A small propeller needs a stud to centre it and hold it on. Take the drive cone's rear face as zero.

Forwards, the aluminium cone has a 5 mm H7 bore 6 mm deep, then an M4 thread down to 17.9 mm. Aft, the hub is 32 mm long; its bore is 5 mm for the first 26 mm and 4.5 mm after that. A 0.5 mm washer follows, then an M4 nut 7.5 mm long, whose outer 2 mm are slotted for a driver that must not touch the stud.

If somebody fits the hub back to front, no thread may show for the nut. A tongue on the cone takes the torque. The stud takes the nut's clamping at 0.7 N m and up to 115 N of thrust astern. Salt water; 150 a year, and it must be removable.

The stud is 316, turned, with its shank ground to 4.97 mm to slide closely in both 5 mm bores.

The shank is 31 mm long: 6 mm in the cone and 25 mm in the hub, 1 mm short of the hub's step. A reversed hub meets the shank's end with its 4.5 mm bore, stops there and covers the rest of the stud, so the nut finds no thread.

Behind the shank the stud drops to M4 and ends 37.5 mm aft, 0.5 mm short of the nut's slot. That leaves 5 mm of thread in the nut.

The front thread is 10 mm long including a relief, 3 mm across, which lets the shank seat fully. This is the weakest section: 0.7 N m clamps with roughly 875 N, or 124 MPa there. Thrust astern is small beside that. A 1 mm slot in the rear end turns the stud in, and out once heat has softened the retainer that holds it.

The model, in FreeCAD:

```python
"""Propeller stub. Zero is the shank's front end, 6 mm inside the cone, and z points forwards: the cone's rear face is at z = -6."""

import FreeCAD as App
import Part
from FreeCAD import Vector

LEAD_IN = 0.4
EDGE_BREAK = 0.3
M4 = 4
WASHER_T = 0.5
STUB_BORE = 5
STUB_SEAT_DEPTH = 6
STUB_D = STUB_BORE - 0.03
STUB_FRONT_L = 10
RELIEF_D, RELIEF_W = 3, 1.5  # thread relief
STUB_SLOT_W, STUB_SLOT_DEPTH = 1, 1.2
PROP_NUT_L = 7.5
NUT_SLOT_DEPTH = 2
NUT_SLOT_CLEAR = 0.5
HUB_L = 32
HUB_SEAT_L, HUB_STEP_PLAY = 26, 1  # the bore steps down behind it: put on backwards, the hub stops short and hides the thread
Z_HUB = PROP_NUT_L + WASHER_T + HUB_L
STUB_PLAIN_L = STUB_SEAT_DEPTH + HUB_SEAT_L - HUB_STEP_PLAY
STUB_REAR_L = STUB_SEAT_DEPTH + Z_HUB - NUT_SLOT_DEPTH - NUT_SLOT_CLEAR - STUB_PLAIN_L

end = -STUB_PLAIN_L - STUB_REAR_L

# half section (radius, z), from the rear end to the front
section = [
    (0, end),
    (M4 / 2 - LEAD_IN, end),
    (M4 / 2, end + LEAD_IN),
    (M4 / 2, -STUB_PLAIN_L),
    (STUB_D / 2 - EDGE_BREAK, -STUB_PLAIN_L),
    (STUB_D / 2, -STUB_PLAIN_L + EDGE_BREAK),
    (STUB_D / 2, 0),
    (RELIEF_D / 2, 0),
    (RELIEF_D / 2, RELIEF_W),
    (M4 / 2, RELIEF_W),
    (M4 / 2, STUB_FRONT_L - LEAD_IN),
    (M4 / 2 - LEAD_IN, STUB_FRONT_L),
    (0, STUB_FRONT_L),
    (0, end),
]
profile = Part.Face(Part.makePolygon([Vector(r, 0, z) for r, z in section]))
stub = profile.revolve(Vector(0, 0, 0), Vector(0, 0, 1), 360)

slot = Part.makeBox(2 * M4, STUB_SLOT_W, STUB_SLOT_DEPTH, Vector(-M4, -STUB_SLOT_W / 2, end))
stub = stub.cut(slot)

result = stub
Part.show(result)
```
